A robot arm has a round hatch in its side, through which the fitter guides drive-shaft hubs onto their shafts. Please design what closes it.

The arm gives you, measured from its machined face:
- a bore of 90 mm, 44 deep, with a chamfered mouth
- four M6 threads, 14 deep, on a 108 mm circle
- a flat boss about 126 mm across

Nothing inside comes nearer than 40 mm behind the face. The hall has coolant mist, splashes and iron chips, from 5 to 45 °C, and none of it may reach the drive shafts. There is no pressure and no load. The hatch is opened only when a wrist motor is changed, and it should close as tightly the tenth time as the first. 400 a year.

The hatch must seal again after each opening, so the seal is an O-ring on a plug, not a sealant that has to be scraped off.

The plug is 89.94 mm across and 12 long, a sliding fit in the 90 mm bore. Its groove is 4 mm wide with a floor of 85.2 mm. A 3 mm cord then has 2.4 mm of room and is squeezed by a fifth. Sealing on the bore means that the four screws only hold the cover and need not press a gasket evenly.

The flange is 122 mm across, inside the boss, and 6 mm thick, with a chamfered edge. Four 6.6 mm holes take the screws.

Everything but the holes is round, so it is turned from 6061-T6 bar, groove included, and then drilled in a jig. At 400 a year a casting would still need all the same cuts. It is painted outside the fits.

CAD program (OpenSCAD, mm):

```openscad
// Hatch cover.

$fn = 180;

PLAY = 0.06;
CLEAR_M6 = 6.6;
HATCH_D = 90;
LEAD_IN = 0.8;
eps = 1;

HATCH_HOLES_D = 108;
SPIGOT_DEEP = 12;
SPIGOT_R = (HATCH_D - PLAY) / 2;

HATCH_COVER = [
    [0, -SPIGOT_DEEP],
    [SPIGOT_R - LEAD_IN, -SPIGOT_DEEP],
    [SPIGOT_R, LEAD_IN - SPIGOT_DEEP],
    [SPIGOT_R, 0],
    [61, 0],
    [61, 5],
    [60, 6],
    [0, 6]
];

// Places on a circle, evenly spaced.
module ring(d, count, start = 0) {
    for (k = [0 : count - 1])
        rotate([0, 0, start + 360 * k / count])
            translate([d / 2, 0, 0])
                children();
}

module groove(d, z0, z1, out) {
    rotate_extrude()
        translate([d / 2, z0])
            square([(out - d) / 2, z1 - z0]);
}

difference() {
    rotate_extrude()
        polygon(HATCH_COVER);

    groove(HATCH_D - 4.8, -8, -4, HATCH_D + eps);

    // Screws
    ring(HATCH_HOLES_D, 4, 45)
        translate([0, 0, -eps])
            cylinder(d = CLEAR_M6, h = 6 + 2 * eps);
}
```
